One part should both clamp a syringe pump's lead screw bearings and carry its motor. Measure heights from the screw's axis.

The bearings' outer rings, 19 mm across, stand 0.25 mm proud of the drive block, which has M4 threads 18.5 mm either side of the axis. A 10 mm spacer turns in the middle, and the pulley starts 4 mm from the rings. Infusing presses the rings against your part with 334 N, or 650 N if the motor stalls.

The motor's shaft is 48.6 mm below the axis. It has a 42.3 mm square body, a 22 mm pilot and M3 holes on a 31 mm square. It must move 1.5 mm down to tension the belt and 4.5 mm up to slip it on. An earth lead with an 8 mm wide M4 eye is fixed on the motor's side; the surrounding blocks are anodised and don't conduct.

Room: 47 mm wide, up to 18 mm above the axis with 6.5 mm corner radii, down to a circuit board 96 mm below. Quantity 1,500 a year, indoors at 4 to 40 °C.

Bearings and motor share one flat plate, laser cut from 3 mm 5052-H32. That leaves 1 mm to the pulley. The metal stays bare, because the earth lead needs a conducting face.

A 15 mm hole lets the spacer turn and leaves a land 2 mm wide on the outer rings. Since the rings stand proud, the two M4 screws pull the plate onto them before it can meet the block.

At stall, 650 N bends the plate between these screws: 325 N × 13.1 mm = 4.3 N m. Counting only 9.5 mm of metal above and below the hole, that is about 150 MPa, against a yield of about 190 MPa. That is the thrust alone. The screws bend the plate the same way: 190 MPa × 28.5 mm³ / 13.1 mm = 410 N in each brings it to yield, and a fully tightened M4 screw pulls 2,000 N or more. So the plate bends through the 0.25 mm until it meets the block beside the screws, and takes a slight set. Bent so far, it presses the rings with about 2 × 410 N = 820 N, more than the 650 N at stall. How far the plate springs under thrust, with the screws' preload, is to be tested.

The motor's screws and pilot sit in slots that give the 6 mm of movement. The plate is 46.4 mm wide, 0.3 mm clear of the room on each side. It runs down to 85 mm below the axis, so that the earth screw, at 78 mm, clears the motor even at its lowest position.

The part in FreeCAD (millimetres):

```python
"""Motor plate. Heights run along y, from 12 mm below the screw's axis."""

import FreeCAD as App
import Part
from FreeCAD import Vector

AXIS_Z = 12
CHAMBER_W = 47
CHAMBER_H = 30
CHAMBER_R = 6.5
MOTOR_PLATE_T = 3
RETAINER_Y = 18.5
MOTOR_Z = AXIS_Z - 48.6
BOND_Z = -66
MOTOR_HOLES, MOTOR_SLOT = [(a, b) for a in (-15.5, 15.5) for b in (-15.5, 15.5)], (-1.5, 4.5)  # down to tension the belt, up to slip it on


def hole(x, y, r):
    """A cutter for a round hole through the plate."""
    return Part.makeCylinder(r, MOTOR_PLATE_T + 2, Vector(x, y, -1))


def slot(x, y, r):
    """A cutter for a hole at (x, y) that runs along MOTOR_SLOT."""
    low, high = y + MOTOR_SLOT[0], y + MOTOR_SLOT[1]
    a, b = Vector(x + r, low, -1), Vector(x + r, high, -1)
    c, d = Vector(x - r, high, -1), Vector(x - r, low, -1)
    wire = Part.Wire([
        Part.LineSegment(a, b).toShape(),
        Part.Arc(b, Vector(x, high + r, -1), c).toShape(),
        Part.LineSegment(c, d).toShape(),
        Part.Arc(d, Vector(x, low - r, -1), a).toShape(),
    ])
    return Part.Face(wire).extrude(Vector(0, 0, MOTOR_PLATE_T + 2))


def upright_edges(shape, y):
    """The edges along z at the given y."""
    return [e for e in shape.Edges
            if e.BoundBox.ZLength > MOTOR_PLATE_T / 2 and abs(e.CenterOfMass.y - y) < 0.01]


w = CHAMBER_W / 2 - 0.3
bottom, top = BOND_Z - 7, CHAMBER_H - 1
plate = Part.makeBox(2 * w, top - bottom, MOTOR_PLATE_T, Vector(-w, bottom, 0))
plate = plate.makeFillet(4, upright_edges(plate, bottom))
plate = plate.makeFillet(CHAMBER_R, upright_edges(plate, top))

cutters = [hole(0, AXIS_Z, 7.5)]
cutters += [hole(x, AXIS_Z, 2.25) for x in (-RETAINER_Y, RETAINER_Y)]
cutters.append(slot(0, MOTOR_Z, 11.2))
cutters += [slot(x, MOTOR_Z + y, 1.7) for x, y in MOTOR_HOLES]
cutters.append(hole(0, BOND_Z, 2.25))

result = plate.cut(cutters)
Part.show(result)
```
